This part is the white front skin of a round floor robot, and feels what the robot runs into. Measure from the robot's axis at floor level, with bearings from straight ahead.

- It continues the rear shell's skin: radius 150 low down, 149.2 at z 67.5, then a crown to radius 124 at z 75. The shell's wall begins 4 mm behind the centre.
- It slides 4 mm back and 2 sideways on a shelf at z 70, which ends inward at a step of radius 119.2.
- Two rods at x ±28, z 39 push it forward, 0.84 to 1.34 N each.
- A retainer with its top at z 21.2 hangs below, with 2.5 mm holes at radius 143.6, bearings ±22 and ±48.
- Three panes stand in it at z 54.3, bearings 0 and ±69. Each is 62.8 x 18.6 in its opening, and has a flange behind, 67.6 x 22.1 and 1.3 thick, that is bonded to the inside of the wall.
- A soft strip clips round its lower edge, near z 25.

It hits furniture at 0.27 m/s with 1.9 kg behind it. Yearly need: 50,000.

A hit carries ½ x 1.9 x 0.27² = 0.07 J, so the skin has to be tough rather than stiff. I choose ABS, moulded white, with a 2 mm wall.

The crown ends in a lip whose foot runs 0.1 mm above the shelf. The lip's inner radius is 123.5, which leaves 0.3 mm to the deck's step after 4 mm of travel. The ends stop about 5 mm ahead of the centre, so the gap to the rear shell is at least 5.5 mm, more than the travel.

The window openings are bevelled and widen outward. Three side cores form them.

Four bosses, about 14 mm high, take the retainer's screws from below, where nobody sees them. They stand about 2 mm clear of the wall and are tied to it by 1.3 mm ribs, which keeps sink marks off the face. Lifters form the room above them; at 50,000 a year the mould can carry that.

The model, in build123d:

```python
"""Bumper."""

import math
from functools import cache
from build123d import *

WALL = 2.0
DRAFT, RIB_DRAFT = 1.0, 0.6
SMALL = dict(d=2.2, pilot=1.7, clear=2.5, boss=4.4)  # ST2.2 tapping screw
BODY_R, HEIGHT = 150, 78
SKIRT_Z, EDGE_Z = 21.5, 67.5
CROWN = [(137, 72.5), (124, 75)]  # middle and crest of the ring: radius, height
CROWN_UNDER = [(147.2, 66.1), (136.4, 70.5), (125.9, 72.8)]
SHELF_Z = 70
BUMPER_END = [(110, -22.5), (128, -14.5), (129, -12.5), (143, -6.2), (145, -7), (170, 4.2)]
WINDOWS, WINDOW_Z, WINDOW_SIZE = (0, 69, -69), 54.3, (65, 19.5)
STRIP_Z = 23.5
BUMPER_SCREWS, BUMPER_SCREW_R, BUMPER_BOSS_Z = (-48, -22, 22, 48), 143.6, 35
RETAINER_Z = (19.3, 21.2)


def polar(r, bearing):
    return r * math.sin(math.radians(bearing)), -r * math.cos(math.radians(bearing))


def rect(x0, x1, y0, y1, r=0.0, grow=0.0):
    with BuildSketch() as s:
        with Locations(((x0 + x1) / 2, (y0 + y1) / 2)):
            size = abs(x1 - x0) + 2 * grow, abs(y1 - y0) + 2 * grow
            RectangleRounded(*size, r + grow) if r else Rectangle(*size)
    return s.sketch


def oval(length, width, at=(0, 0), turn=0):
    with BuildSketch() as s:
        with Locations(at):
            SlotOverall(length, width, rotation=turn) if length > width else Circle(width / 2)
    return s.sketch


def outline(points, r=0.0, grow=0.0):
    """A closed outline. A point with a third value is the middle of an arc."""
    if sum(a[0] * b[1] - b[0] * a[1] for a, b in zip(points, points[1:] + points[:1])) < 0:
        points = points[::-1]
    runs = [run for run in zip(points, points[1:] + points[:1], points[2:] + points[:2]) if len(run[0]) == 2]
    face = Face(Wire([Edge.make_three_point_arc(a, b[:2], c) if len(b) == 3 else Edge.make_line(a, b) for a, b, c in runs]))
    with BuildSketch() as s:
        add(face)
        if grow:
            offset(amount=grow, kind=Kind.INTERSECTION)
        if r:
            fillet(s.vertices(), r)
    return s.sketch


def via(x, y):
    return x, y, "arc"


def flipped(points, side=-1):
    return [(side * p[0], *p[1:]) for p in points]


def prism(sketch, z0, z1, taper=DRAFT):
    """The sketch drawn from z0 to z1, narrowing toward z1."""
    face, way = sketch.face(), Vector(0, 0, abs(z1 - z0))
    solid = Solid.extrude_taper(face if face.normal_at().Z > 0 else -face, way, taper) if taper else Solid.extrude(face, way)
    return Pos(0, 0, z0) * (solid if (solid.center().Z > 0) == (z1 > z0) else solid.mirror(Plane.XY))


def pin(at, d, z0, z1, taper=0.0):
    """A round pin from z0 to z1, d across at z1, where it is thinnest."""
    root, base = d / 2 + abs(z1 - z0) * math.tan(math.radians(taper)), Plane((*at, z0), z_dir=(0, 0, z1 - z0))
    return Solid.make_cone(root, d / 2, abs(z1 - z0), base) if taper else Solid.make_cylinder(d / 2, abs(z1 - z0), base)


def turned(points, arc=360, bearing=0):
    """A section (radius, height) revolved about z; part of a turn lies evenly about a bearing."""
    return Rot(0, 0, bearing - 90 - arc / 2 if arc < 360 else bearing + 90) * Solid.revolve(Plane.XZ * outline(points).face(), arc, Axis.Z)


def facing(bearing, z=0.0):
    """A plane on the robot's axis whose normal points outward on that bearing, with y up."""
    return Rot(0, 0, bearing) * Plane.XZ.location * Pos(0, z, 0)


def cut(solids):
    add(solids, mode=Mode.SUBTRACT)


def pilots(points, d, z0, z1):
    """Holes for tapping screws from z0 to z1; they have draft, and are d across half way in."""
    return [pin(at, d - abs(z1 - z0) * math.tan(math.radians(RIB_DRAFT)), z0, z1, RIB_DRAFT) for at in points]


def wall_r(z, inset=0.0):
    return BODY_R - inset - (z - SKIRT_Z) * math.tan(math.radians(DRAFT))


def crown(z0):
    """The side wall, its rounded edge and the ring's crown, up to the crest."""
    r = wall_r(EDGE_Z)
    return [(wall_r(z0), z0), (r, EDGE_Z - 0.7), via(r - 0.2, EDGE_Z - 0.1), (r - 0.7, EDGE_Z + 0.3), via(*CROWN[0]), CROWN[1]]


def crown_under(z0):
    return [(wall_r(z0, WALL), z0), CROWN_UNDER[0], via(*CROWN_UNDER[1]), CROWN_UNDER[2]]


def bumper_zone(grow=0.0):
    return outline([*flipped(BUMPER_END), (-170, -170), (170, -170), *BUMPER_END[::-1]], grow=grow)


def window_opening(bearing):
    """Bevelled all round, and more so at its ends."""
    length, height = WINDOW_SIZE
    return facing(bearing, WINDOW_Z) * Solid.make_loft([Pos(0, 0, r) * oval(length + 0.9 * (r - 146), height + 0.14 * (r - 149)).wire() for r in (140, 152)], ruled=True)


BUMPER_FOOT = STRIP_Z + 1.2


def below_boss_tops():
    """The tops of the bumper's bosses fall toward the middle"""
    return turned([(138, 10), (149, 10), (149, BUMPER_BOSS_Z + 0.5), (138, BUMPER_BOSS_Z - 0.5)])


@cache
def make_bumper():
    with BuildPart() as p:
        add(turned([*crown(BUMPER_FOOT), (123.6, 74.5), (123.5, SHELF_Z + 0.1), (125.2, SHELF_Z + 0.1), *crown_under(BUMPER_FOOT)[::-1]], 200))
        add(prism(bumper_zone(), BUMPER_FOOT, HEIGHT, RIB_DRAFT), mode=Mode.INTERSECT)
        cut([window_opening(bearing) for bearing in WINDOWS])
        # Short cored bosses for the retainer, each tied to the wall by a thin rib
        points, slope = [polar(BUMPER_SCREW_R, bearing) for bearing in BUMPER_SCREWS], below_boss_tops()
        add([Rot(0, 0, bearing) * prism(rect(-0.65, 0.65, -148.6, -BUMPER_SCREW_R), BUMPER_BOSS_Z + 1, STRIP_Z + 3.3, RIB_DRAFT) & slope for bearing in BUMPER_SCREWS])
        add([pin(at, SMALL["boss"], BUMPER_BOSS_Z + 1, RETAINER_Z[1], RIB_DRAFT) & slope for at in points])
        cut(pilots(points, SMALL["pilot"], RETAINER_Z[1], BUMPER_BOSS_Z - 2))
    return p.part


result = make_bumper()
```
